- Shows the ratings, warnings and approval marks of a rack power strip. The print needs about 30 x 220 mm.
- It also shows whether the case has been opened: it should cross the seam and hide one screw.
- Measured on the painted steel top from the connector edge and the far end: the seam is a groove from 30.7 to 33.1 mm; the flush screw head, 5.6 mm wide, lies at 38.1 and 115.3 mm.
- The top is 57.2 mm deep with rounded edges. Another label starts 311.6 mm from the end.
- A barcode label, 13 x 37 x 0.15 mm, goes on top of this one. Together they may add 0.5 mm to the height.
- Indoors, to 55 °C; 20,000 a year.

Polyester film with adhesive keeps its print and its size on a warm case, and 0.15 mm of it under the barcode label makes 0.3 mm, inside the 0.5 mm allowed.

The label is 35.6 x 236.5 mm, which frames the print with a margin of about 3 mm at the sides and 8 mm at the ends. Placed from 9.9 to 45.5 mm behind the connector edge, it holds on both sides of the seam, covers the screw head with more than 4 mm to spare, and stays off the rounded edges.

It has no cut-outs, so the case can't be opened without cutting or lifting it. A cut shows, but plain polyester film is tough and can be lifted whole and stuck back. The film must therefore be ordered as tamper-evident (void) polyester, which leaves a lasting pattern when it is lifted, in a grade meant for painted steel. The corners have a 1 mm radius. A steel-rule die cuts it from printed web.

CAD program (OpenSCAD, mm):

```openscad
// Rating label.

$fn = 96;

film = 0.15;
rating_label = [35.6, 236.5, 1, film];  // width, length, radius, thickness

module make_film(width, length, radius, thickness) {
    linear_extrude(height = thickness)
        offset(r = radius)
            square([width - 2 * radius, length - 2 * radius], center = true);
}

make_film(rating_label[0], rating_label[1], rating_label[2], rating_label[3]);
```
